- Gear case of an exoskeleton's knee or ankle drive. It joins the link above and must let bonded gauges read torque.
- Datum: joint axis and the bearing-end face.
- Bearing ring: 76 mm outside, 1 to 9 mm from the face. Fixed gear ring: 70 mm, 20 to 26 mm from it, twelve M3 on 62 mm.
- Motor plate: 54 mm spigot, face at 31 mm. This plate and the bearing's retainer each have six M3 on 82 mm.
- Stop block: two M5, 47.5 mm up the link, 14.5 each side. Board carrier: two M3 at 77, 7 each side, 16 from the face. Encoder lead: 6.4 mm bush at 50.
- Link: channel 24 mm wide, starting 65 mm up the link, floor level with the datum face. M5 holes at 71, 87 and 130 mm; 4 mm dowels at 79 and 138.
- At the shortest setting a sliding bar starts at 94 mm; its hollow runs on to 147 mm and is 17.8 wide, 12.8 high.
- Torque: 35 N m rated, 56 peak, 105 at worst.
- Greased inside, dry outside. 120 a year.

Three coaxial seats and a torque neck call for one stiff piece, milled from 7075 plate. The bores step down from 76 to 70 to 54 mm, so all are cut from one side in one set-up and stay in line.

The wall is 2.5 mm thick at the bearing and 3 mm round the gear ring. Six lobes, reaching 90 mm across, give the M3 threads their metal.

The neck is 23.6 × 16 mm. At 35 N m its flanks see 35,000/1,485 = 24 MPa; at 105 N m, 71 MPa. It stands 0.2 mm clear of each channel wall, so no torque bypasses the gauges.

Beyond it a tongue, 10 mm high and tapering from 17 to 11 mm wide, fits inside the bar's hollow. Of the three M5, at about 7 kN each, the outer two form the couple, 59 mm apart, and the middle one adds nothing to it: they hold 0.15 × 7 × 59 = 62 N m by friction, above the 56 N m peak. Above that the two dowels bear.

An O-ring groove in the motor-end face keeps the grease in.

The model, in CadQuery:

```python
"""Housing. z is the joint's axis, with the bearing-end face at z = 17; x runs up the link.
The root of the tenon is the torque sensor's flexure: 24 MPa on its flanks at the rated torque.
Three screws over 59 mm hold 62 N m by friction, against 56 at the peak; two dowels back them, and the channel's walls stand clear."""

import math
import cadquery as cq


def circle_of(pcd, count, first=0):
    turns = [math.radians(first + 360 * k / count) for k in range(count)]
    return [(pcd / 2 * math.cos(a), pcd / 2 * math.sin(a)) for a in turns]


def pair_y(*points):
    return [(x, side * y) for x, y in points for side in (1, -1)]


HOUSING_D, HOUSING_Z, HOUSING_TOP, SEAT_WALL, LOBE = 90, 17, 48, 2.5, 8
BEARING_D = 76
BEARING_TOP = 26
SPLINE_D = 70
SPLINE_TOP = 43
PLATE_PILOT = 54
ORING_BORE, ORING_CORD, GROOVE_WIDTH, GROOVE_DEPTH = 68, 2, 2.8, 1.5
DOWEL_D = 4
DOWEL_LENGTH = 8
NECK_HALF, NECK_END, LEAD_HOLE, LEAD_HOLE_D = 21, 54, (50, 0), 6.5
LOBE_SCREWS = circle_of(HOUSING_D - LOBE, 6, 30)
SPLINE_SCREWS = circle_of(62, 12, 15)
STOP_SCREWS = pair_y((47.5, 14.5))
CARRIER_SCREWS = pair_y((77, 7))
BAR_HALF = 12
GUIDE_TOP = 33
SLIDE_PLAY = 0.2
FLEXURE_HALF = BAR_HALF - SLIDE_PLAY
TENON_END = 92
TONGUE_END, TONGUE_ROOT, TONGUE_TIP, TONGUE_TOP = 144, 8.5, 5.5, 27  # the tenon runs on into the hollow of the bar; half widths
TENON_SCREWS = [(71, 0), (87, 0), (130, 0)]
TENON_DOWELS = [(79, 0), (138, 0)]
PITCH = {3: 0.5, 4: 0.7, 5: 0.8, 6: 1, 8: 1.25}
THREAD_DEPTH = {3: 7, 4: 9, 5: 11}
LEAD_IN = 0.4
MILL_R = 3.5


def both_sides(half):
    """A closed outline that is symmetric about x, from its +y half."""
    points = [(x, -y) for x, y in half] + half[::-1]
    return points + points[:1]


def holes(points, d, z0, z1):
    return cq.Workplane("XY", origin=(0, 0, z0)).pushPoints(points).circle(d / 2).extrude(z1 - z0)


def tapped(points, size, z, way):
    """Blind threads, with the tapping drill two pitches deeper."""
    depth = THREAD_DEPTH[size]
    return holes(points, size, z, z + way * depth).union(
        holes(points, size - PITCH[size], z, z + way * (depth + 2 * PITCH[size]))
    )


def dowel_holes(points, z):
    """Blind reamed seats that go up from z, with the drill a little deeper."""
    return holes(points, DOWEL_D, z, z + DOWEL_LENGTH / 2 + 0.5).union(
        holes(points, DOWEL_D - 0.2, z, z + DOWEL_LENGTH / 2 + 1.7)
    )


def lobed(seat, tail=()):
    """A wall round a seat, with a lobe at each screw; its tail is given as the +y half of an outline."""
    # the circles start where they overlap, so that the outline has vertices only at its corners
    plan = (
        cq.Sketch()
        .push([cq.Location((0, 0, 0), (0, 0, 1), 30)])
        .circle(seat / 2 + SEAT_WALL)
        .reset()
        .push([cq.Location((x, y, 0), (0, 0, 1), math.degrees(math.atan2(-y, -x))) for x, y in LOBE_SCREWS])
        .circle(LOBE / 2)
        .reset()
    )
    if tail:
        plan = plan.polygon(both_sides(tail))
    return plan.clean().reset().vertices().fillet(MILL_R).reset()


HOUSING_BORES = [(BEARING_D, HOUSING_Z, BEARING_TOP), (SPLINE_D, BEARING_TOP, SPLINE_TOP), (PLATE_PILOT, SPLINE_TOP, HOUSING_TOP)]  # H7

TAIL = [
    (0, NECK_HALF),
    (NECK_END, NECK_HALF),
    (NECK_END, FLEXURE_HALF),
    (TENON_END - 8, FLEXURE_HALF),
    (TENON_END, TONGUE_ROOT),
    (TONGUE_END, TONGUE_TIP),
]

# The gear case, with its neck, its flexure and a tail
lower = (
    cq.Workplane("XY", origin=(0, 0, HOUSING_Z))
    .placeSketch(lobed(BEARING_D, TAIL))
    .extrude(GUIDE_TOP - HOUSING_Z)
)
upper = (
    cq.Workplane("XY", origin=(0, 0, GUIDE_TOP))
    .placeSketch(lobed(SPLINE_D + 1))
    .extrude(HOUSING_TOP - GUIDE_TOP)
)

bore_profile = [(0, HOUSING_Z)]
for d, z0, z1 in HOUSING_BORES:
    bore_profile += [(d / 2 + LEAD_IN, z0), (d / 2, z0 + LEAD_IN), (d / 2, z1)]
bore_profile.append((0, HOUSING_TOP))
bores = cq.Workplane("XZ").polyline(bore_profile).close().revolve(360, (0, 0, 0), (0, 1, 0))

groove_r = (ORING_BORE + ORING_CORD) / 2
groove = (
    cq.Workplane("XY", origin=(0, 0, HOUSING_TOP))
    .circle(groove_r + GROOVE_WIDTH / 2)
    .circle(groove_r - GROOVE_WIDTH / 2)
    .extrude(-GROOVE_DEPTH)
)

tongue_relief = cq.Workplane("XY", origin=(TENON_END, 0, TONGUE_TOP)).box(
    TONGUE_END - TENON_END, 2 * BAR_HALF, GUIDE_TOP - TONGUE_TOP, centered=(False, True, False)
)

result = (
    lower.union(upper)
    .cut(bores)
    .cut(groove)
    .cut(holes(SPLINE_SCREWS, 3, SPLINE_TOP, HOUSING_TOP))
    .cut(holes([LEAD_HOLE], LEAD_HOLE_D, HOUSING_Z, GUIDE_TOP))
    .cut(tapped(LOBE_SCREWS, 3, HOUSING_Z, 1))
    .cut(tapped(STOP_SCREWS, 5, HOUSING_Z, 1))
    .cut(tapped(LOBE_SCREWS, 3, HOUSING_TOP, -1))
    .cut(tapped(CARRIER_SCREWS, 3, GUIDE_TOP, -1))
    .cut(tongue_relief)
    .cut(holes(TENON_SCREWS, 5, HOUSING_Z, GUIDE_TOP))
    .cut(dowel_holes(TENON_DOWELS, HOUSING_Z))
)
```
